Needed: a short lever that holds a linkage joint exactly 20 mm behind the knee of a walking robot, while thigh and shin turn past it. There is one in each leg, 10,000 a year.

Datum: the knee axis and the leg's middle plane.
- At the knee it turns on a 3 mm steel pin. The shin's two cheeks stand 4.2 mm to each side of the middle plane.
- At the joint, 20 mm behind, it turns on a 4.6 mm plastic stud. One link lies beside it from 1.4 mm on one side, another from 1.4 mm on the other. Neither may rub hard.

The link from the foot brings at most 22 N. The lever carries only the sideways part that arises when the knee bends by 25°, about 9 N. It runs dry, indoors.

With 9 N the stress is about 1 MPa, so squareness decides the shape. The arm has only 2.8 mm between the links; I make it 2.4 mm thick, with 7.6 mm eyes.

An eye that thin on the knee pin would wobble. With 0.1 mm of play in the bore, the far end could move 0.1/2.4 × 20 = 0.8 mm and jam against the links. So the knee end gets a 6.2 mm hub that runs out to both cheeks, 8.1 mm long with 0.15 mm free at each end. That cuts the wobble to about 0.25 mm, which can bring a light touch but no jam.

Bores are 3.1 and 4.7 mm. Moulded acetal runs dry on the steel pin, and 9 N wears it little on the plastic stud. The mould parts at one face of the arm. The arm is drawn without draft; 1° added for the mould changes its outline by less than 0.1 mm, so the lever fits either way round.

The part in build123d (millimetres):

```python
"""Knee lever."""

import math
from build123d import *

DRAFT = 1.0
FINE_DRAFT = 0.6  # on the hub; the bores are straight
PIN_RUN = 3.1
STUD_RUN = 4.7
EYE_D = 7.6
LINK_BACK = 20  # from the knee axis to the linkage joint
LEVER_HALF = 1.2
SHIN_CHEEK = (4.2, 5.8)


def polar(radius, angle):
    return Vector(radius, 0).rotate(Axis.Z, angle)


def bearing(way):
    return math.degrees(math.atan2(way.Y, way.X))


SIDES = (1, -1)
BACK = Vector(LINK_BACK, 0)


def discs(d, *places):
    with BuildSketch() as shape:
        with Locations(*(places or [(0, 0)])):
            Circle(d / 2)
    return shape.sketch


def strap(a, a_d, b, b_d):
    """Two round ends and their tangents."""
    a, b = Vector(a), Vector(b)
    way, lean = bearing(b - a), math.degrees(math.acos((a_d - b_d) / 2 / (b - a).length))
    with BuildSketch() as shape:
        with BuildLine():
            first = ThreePointArc(*[a + polar(a_d / 2, way + t) for t in (lean, 180, -lean)])
            second = ThreePointArc(*[b + polar(b_d / 2, way + t) for t in (-lean, 0, lean)])
            Line(first @ 1, second @ 0)
            Line(second @ 1, first @ 0)
        make_face()
    return shape.sketch


def extruded(sketch, start, end, taper=DRAFT, mode=Mode.ADD, on=Plane.XY):
    """Extrudes from start to end along the normal of that plane, narrowing by the taper."""
    solids = extrude(Pos(0, 0, start) * sketch, end - start, dir=(0, 0, 1), clean=False, mode=Mode.PRIVATE).solids()
    if taper:
        neutral = Plane((0, 0, start), z_dir=(0, 0, end - start))
        solids = [s.draft([f for f in s.faces() if f.bounding_box().size.Z > 1e-4], neutral, taper) for s in solids]
    add([on * s for s in solids], mode=mode)


def pocket(sketch, mouth, floor, taper=DRAFT, on=Plane.XY):
    extruded(sketch, mouth, floor, taper, Mode.SUBTRACT, on)


def posts(d, root, tip, *places):
    """Round bosses, d across at the tip."""
    extruded(discs(d, *places), tip, root, -FINE_DRAFT)


def holes(d, start, end, *places, on=Plane.XY):
    pocket(discs(d, *places), start, end, 0, on)


def lead_in(d, mouth, inward, *places, size=0.3):
    """Chamfers the mouth of a bore that runs toward inward (1 or -1)."""
    pocket(discs(d + 2 * size, *places), mouth, mouth + inward * (size + 0.1), 45)


with BuildPart() as lever:
    extruded(strap((0, 0), EYE_D, BACK, EYE_D), -LEVER_HALF, LEVER_HALF, 0)
    for side in SIDES:
        posts(6.2, 0, side * (SHIN_CHEEK[0] - 0.15))
    holes(PIN_RUN, -5, 5, (0, 0))
    holes(STUD_RUN, -5, 5, BACK)
    for side in SIDES:
        lead_in(PIN_RUN, side * (SHIN_CHEEK[0] - 0.15), -side)

result = lever.part
```
